Each tall door of a robot's guard has two clear panes, one above the other, and needs a bar between them at mid height.

- The door's two stiles are 30 × 30, with their facing sides 700 apart. An M6 screw comes through each stile on the bar's centre line and reaches 14 mm into its end.
- The panes are 6 mm polycarbonate. Both must lap the bar by at least 7 mm. The upper one, 4.7 kg, stands on it; the lower one needs room to grow.
- The bar may not stand out past the stiles on either side.
- Someone may lean on its middle with 300 N.
- Two per cell, so 300 a year; dry indoor use, wiped clean.

The stiles allow 30 mm of depth, and I use all of it, since stiffness against leaning grows with its cube. A 30 × 30 slotted profile in 6063-T6 over 700 mm takes 300 N × 700 / 4 = 52.5 N m at about 17 MPa and bends 0.7 mm. That is small enough to keep both panes in their slots.

The slots face up and down, 6.6 wide and 9 deep. The upper pane rests on the floor of one, and the lower pane's edge has spare depth in the other. Between the slots stays a web 12 mm thick with a 5 mm port, tapped M6 and 18 deep at each end. So the bar needs no cross holes at all: it is sawn to 700, tapped and anodised.

The model, in CadQuery:

```python
"""Door crossbar, drawn on end: its length runs along z, with z = 0 at its middle, and +x is up in the door."""

import cadquery as cq

BOTH = (-1, 1)
SLOT_W, SLOT_DEPTH, SKIN, PORT_D = 6.6, 9, 2, 5  # guard profile
BAR = 30
DOOR_STILES = (17, 747)
DOOR_RAIL = DOOR_STILES[1] - DOOR_STILES[0] - BAR
END_THREAD, END_THREAD_DEPTH = 6, 18  # the port is the thread's tapping bore

floor = BAR / 2 - SLOT_DEPTH

result = (
    cq.Workplane("XY")
    .box(BAR, BAR, DOOR_RAIL)
    .edges("|Z")
    .fillet(2)
    .faces(">Z")
    .workplane()
    .pushPoints([(i * (floor + (SLOT_DEPTH - SKIN) / 2), 0) for i in BOTH])
    .rect(SLOT_DEPTH - SKIN, BAR - 2 * SKIN)
    .cutThruAll()
    .faces(">Z")
    .workplane()
    .pushPoints([(i * BAR / 2, 0) for i in BOTH])
    .rect(4 * SKIN, SLOT_W)
    .cutThruAll()
    .faces(">Z")
    .workplane()
    .hole(PORT_D)
    .faces(">Z")
    .workplane()
    .hole(END_THREAD, END_THREAD_DEPTH)
    .faces("<Z")
    .workplane()
    .hole(END_THREAD, END_THREAD_DEPTH)
)
```
